- Outer part of a round microscope stage insert. It carries a thin centre plate and rests in the stage by weight alone.
- Datum: the insert's axis and its specimen face; depths run down towards the objectives.
- Stage: opening 110.0 mm across, shoulder 2 mm wide at 2.0 mm depth. Specimen face flush within 0.1 mm; total side play at most 0.3 mm; free to turn.
- Centre plate: stainless, 63.8 mm across (cut within 0.1 mm), 0.38 mm thick. Hold it for life, centred within 0.2 mm, its top 0 to 0.05 mm deep. Nothing may stand proud.
- Objectives below: material no deeper than 0.5 mm at 24 mm radius, rising evenly to 1.6 mm at 30 mm; free beyond.
- Load: 10 N down, through the plate.
- Mass: at least 95 g.
- Wiped with ethanol, dilute bleach and water; meets immersion oil; 5 to 40 °C.
- 2,000 a year.

The mass rules out aluminium: this 13.2 cm³ ring would weigh 36 g. In brass it weighs 113 g; nickel plating is there to shield it from bleach wipes.

It is turned from both sides, 2 mm thick. The 109.8 mm rim leaves 0.18 mm of play over 10 micrometres of nickel, and a 0.4 mm chamfer leads it in.

The plate is glued into a 64 mm recess. A flat seat, 1 mm wide and 0.40 mm deep, sets its height, so its top lies 0.02 mm down. Outside the seat a channel deepens by 0.15 mm towards the wall. It holds the epoxy and takes the tool's corner radius, which would otherwise lift the plate.

The 54 mm bore keeps a 0.5 mm wall, rounded at its lower edge, instead of a knife edge. The ring is thus at most 0.90 mm deep at 27 mm radius, where 1.05 is allowed. A cone out to 67.5 mm diameter passes 30 mm radius at 1.39 mm.

The part in FreeCAD (millimetres):

```python
"""Ring. It lies on its specimen face (z = 0), with the objective side up, so depths run towards +z."""

import FreeCAD as App
import Part
from FreeCAD import Vector

OPENING_D = 110  # the microscope maker's round stage opening
RIM_PLAY = 0.2  # comes off the rim; 0.18 is left over the nickel
RING_D = OPENING_D - RIM_PLAY
RING_T = 2
RIM_CHAMFER = 0.4  # leads the rim into the opening
EDGE_BREAK = 0.2  # rim of the specimen face
CONE_D = 67.5  # relief for the objectives
BORE_D = 54
BORE_LAND = 0.5  # wall between the plate's seat and the cone
LIP_R = 0.2  # where the cone meets the bore
PLATE_T = 0.38  # hard-rolled stock strip
PLATE_SINK = 0.02  # under the specimen face, so that the strip's scatter doesn't lift a slide
SEAT_W = 1  # flat land at the bore: it sets the plate's height and tilt, and dams the epoxy
GLUE_LAP = 4  # channel from the seat out to the wall of the recess
GLUE_T = 0.15  # depth of the channel at that wall; it runs out at the seat
RECESS_R = 0.2  # corner of the recess, sunk in the channel
SEAT_D = BORE_D + 2 * SEAT_W
SEAT_Z = PLATE_SINK + PLATE_T
RECESS_D = SEAT_D + 2 * GLUE_LAP
CHANNEL_Z = SEAT_Z + GLUE_T
LIP_Z = SEAT_Z + BORE_LAND


def rim_at(part, d, z):
    """The circular edge of that diameter at that height."""
    circles = [e for e in part.Edges if isinstance(e.Curve, Part.Circle)]
    return min(circles, key=lambda e: abs(e.Curve.Radius - d / 2) + abs(e.Curve.Center.z - z))


profile = Part.makePolygon([
    Vector(RECESS_D / 2, 0, 0),
    Vector(RING_D / 2, 0, 0),
    Vector(RING_D / 2, 0, RING_T),
    # Relief cone
    Vector(CONE_D / 2, 0, RING_T),
    Vector(BORE_D / 2, 0, LIP_Z),
    # Recess for the centre plate
    Vector(BORE_D / 2, 0, SEAT_Z),
    # Glue channel round the seat
    Vector(SEAT_D / 2, 0, SEAT_Z),
    Vector(RECESS_D / 2, 0, CHANNEL_Z),
    Vector(RECESS_D / 2, 0, 0),
])
ring = Part.Face(profile).revolve(Vector(0, 0, 0), Vector(0, 0, 1), 360)
ring = ring.makeFillet(RECESS_R, [rim_at(ring, RECESS_D, CHANNEL_Z)])
ring = ring.makeFillet(LIP_R, [rim_at(ring, BORE_D, LIP_Z)])
ring = ring.makeChamfer(RIM_CHAMFER, [rim_at(ring, RING_D, RING_T)])
ring = ring.makeChamfer(EDGE_BREAK, [rim_at(ring, RING_D, 0)])

result = ring
Part.show(result)
```
